- A curved squeegee bar, 12 mm thick, carries a rubber blade on its concave front edge. This part presses the blade against that edge along its whole length.
- Bar's edge: radius 313.6 mm, 38.4° to each side of the middle.
- Blade: 3 mm thick, with open slots at the screws. It reaches 16 mm below the bar.
- Six M4 threads enter the edge at half its thickness, at ±6°, ±17° and ±31°.
- Load: the floor drags the blade with up to 90 N, spread along it.
- Staff handle the bar with bare hands when they change it.
- Dirty water, detergent.
- 150 a year.

The blade must be held evenly, or water leaks past it between the screws. A strip of stainless steel, rolled to the curve, spreads the pressure. It lies against the blade, so its outer radius is 313.6 − 3 = 310.6 mm.

It is 12 mm high, as thick as the bar, so it covers the whole clamped part of the blade. At 1.5 mm it is thin enough to roll easily. The drag is 90 N over 416 mm, or 0.22 N/mm. It acts 16 mm below the bar. When the robot backs up, the blade pries over the band's lower edge, with its top against the bar 12 mm higher, so the band takes 28/12 of the drag, or 0.51 N/mm. Beyond the last screw 40 mm of band is free. This gives 0.41 N·m at the screw's hole, which leaves 7.5 mm of height, or 146 MPa. Annealed 304 yields at about 205 MPa, so the band keeps its shape.

The six holes are 4.5 mm, on the bar's own angles. The band is cut flat and then rolled. Since bare hands touch it, its long edges are broken by 0.3 mm on a polishing brush, and it is passivated against the detergent. The brush also breaks the four upright edges at its ends by 0.3 mm. Each is 12 mm long, and if it were left sharp, it could cut the hand that takes the bar there.

The model, in CadQuery:

```python
"""Front band. z = 0 is the bar's underside; the curve's centre lies at x = 0, y = -102.6, and the bar's middle toward +y."""

import math
import cadquery as cq

WALL = 3
CLEAR = {3: 3.4, 4: 4.5, 5: 5.5, 6: 6.6, 10: 11}  # clearance holes of metric screws
EDGE_BREAK = 0.3  # on all the band's outer edges, which a hand meets
BAND_T = 1.5
BAND_H = 12
BAR_HALF = 195
BAR_FRONT = (211, 143)
BAR_T = 12
BLADE_T = 3
BLADE_SCREWS = (-31, -17, -6, 6, 17, 31)  # degrees round the blade


def sin(a):
    return math.sin(math.radians(a))


def cos(a):
    return math.cos(math.radians(a))


def bar_arc():
    """Centre, radius and half angle of the bar's front edge."""
    middle, end = BAR_FRONT
    r = (BAR_HALF**2 + (middle - end) ** 2) / (2 * (middle - end))
    return middle - r, r, math.degrees(math.asin(BAR_HALF / r))


y, r, half = bar_arc()


def on_arc(radius, a):
    return radius * sin(a), y + radius * cos(a)


r_outer = r - BLADE_T
r_inner = r_outer - BAND_T

piece = (
    cq.Workplane("XY", origin=(0, 0, (BAR_T - BAND_H) / 2))
    .moveTo(*on_arc(r_outer, -half))
    .threePointArc(on_arc(r_outer, 0), on_arc(r_outer, half))
    .lineTo(*on_arc(r_inner, half))
    .threePointArc(on_arc(r_inner, 0), on_arc(r_inner, -half))
    .close()
    .extrude(BAND_H)
    .edges("|Z")
    .chamfer(EDGE_BREAK)  # the upright edges at both ends
    .faces("<Z or >Z")
    .edges()
    .chamfer(EDGE_BREAK)
)

for a in BLADE_SCREWS:
    plane = cq.Plane(origin=(*on_arc(r, a), BAR_T / 2), normal=(-sin(a), -cos(a), 0))
    piece = piece.cut(cq.Workplane(plane).circle(CLEAR[4] / 2).extrude(3 * WALL))

result = piece
```
